- Two of these stand 600 apart against the left wall of a 12 kV cabinet and carry its switch.
- Ends: each fits between two horizontal side rails whose facing sides are 1488 apart. Heights are from the lower one.
- Switch: its 5 mm mounting flange bears on the upright's inner face, with M12 bolts at 798, 1068 and 1338.
- Earth riser, rear upright only: a copper bar on the same face, with M10 bolts at 428 and 528. It needs bare metal.
- Transformer bearer: it touches the upright's side, 30 from the bolt line, from 208 to 248 up.
- Room: the side sheet is 45 behind the inner face. It is fitted after the switch.
- Load on each: half of a switch of at most 150 kg, 250 in front of the face, is 184 N·m. The operating handle adds up to 100 N·m.
- Damp air, up to 40 °C. 1,200 are needed a year.

The switch tries to tip off the wall, so the upright is a beam between two rails. Its 284 N·m gives 284 / 1488 x 798 = 152 N·m at the lowest switch bolt. A channel 60 wide and 43 deep in 2.5 mm DC01 has about 2,200 mm³ of section modulus through that bolt's hole, which makes 69 MPa.

The web faces the switch and gives it a flat seat. The flanges point to the side sheet and stop 2 mm short of it. The nuts lie in the open back, where a spanner reaches them until the sheet goes on. The 60 mm width brings the side against the bearer for welding.

Three 13.5 holes take the M12 bolts and two 11 holes the riser's M10. Both uprights get all five, so one laser-cut and folded part serves front and rear. Powder coating keeps off the damp; the seats of switch and riser are masked to stay bare.

The part in OpenSCAD (millimetres):

```openscad
// Upright, lying along X: its middle is on the origin, its upper end at +X, and z = 0 is the face that the switch bears on.
// The heights below count from the cabinet's underside, which is 52 below the lower rail's facing side.

$fn = 96;

STEEL = 2;
BAR_HOLE = 13.5;
POST_W = 45;
RAIL_H = 50;
UPRIGHT_W = 60;
UPRIGHT_T = 2.5;
PARTITION_Z = 1590;
MOUNT_Z = [850, 1120, 1390];
RISER_BOLT_Z = [480, 580];
RISER_BOLT_HOLE = 11;
eps = 0.01;

UPRIGHT = [STEEL + RAIL_H, PARTITION_Z - RAIL_H];

function middle(span) = (span[0] + span[1]) / 2;
function extent(span) = span[1] - span[0];

// A rectangle from y = bottom to y = top, with its two lower corners rounded.
module round_bottomed(width, bottom, top, r) {
    hull() {
        for (side = [-1, 1])
            translate([side * (width / 2 - r), bottom + r])
                circle(r);
        translate([-width / 2, top - 1])
            square([width, 1]);
    }
}

// A channel's section, with the outside of its web on the origin; r is the inside radius.
module trough(web, flange, t, r) {
    difference() {
        round_bottomed(web, 0, flange, r + t);
        round_bottomed(web - 2 * t, t, flange + eps, r);
    }
}

// Along X, with its web on z = 0.
module channel(length, web, flange, t, r) {
    rotate([90, 0, 90])
        linear_extrude(height = length, center = true)
            trough(web, flange, t, r);
}

module holes() {
    for (x = MOUNT_Z)
        translate([x, 0])
            circle(d = BAR_HOLE);
    for (x = RISER_BOLT_Z)
        translate([x, 0])
            circle(d = RISER_BOLT_HOLE);
}

difference() {
    channel(extent(UPRIGHT), UPRIGHT_W, POST_W - STEEL, UPRIGHT_T, UPRIGHT_T);
    translate([-middle(UPRIGHT), 0, -eps])
        linear_extrude(height = UPRIGHT_T + 2 * eps)
            holes();
}
```
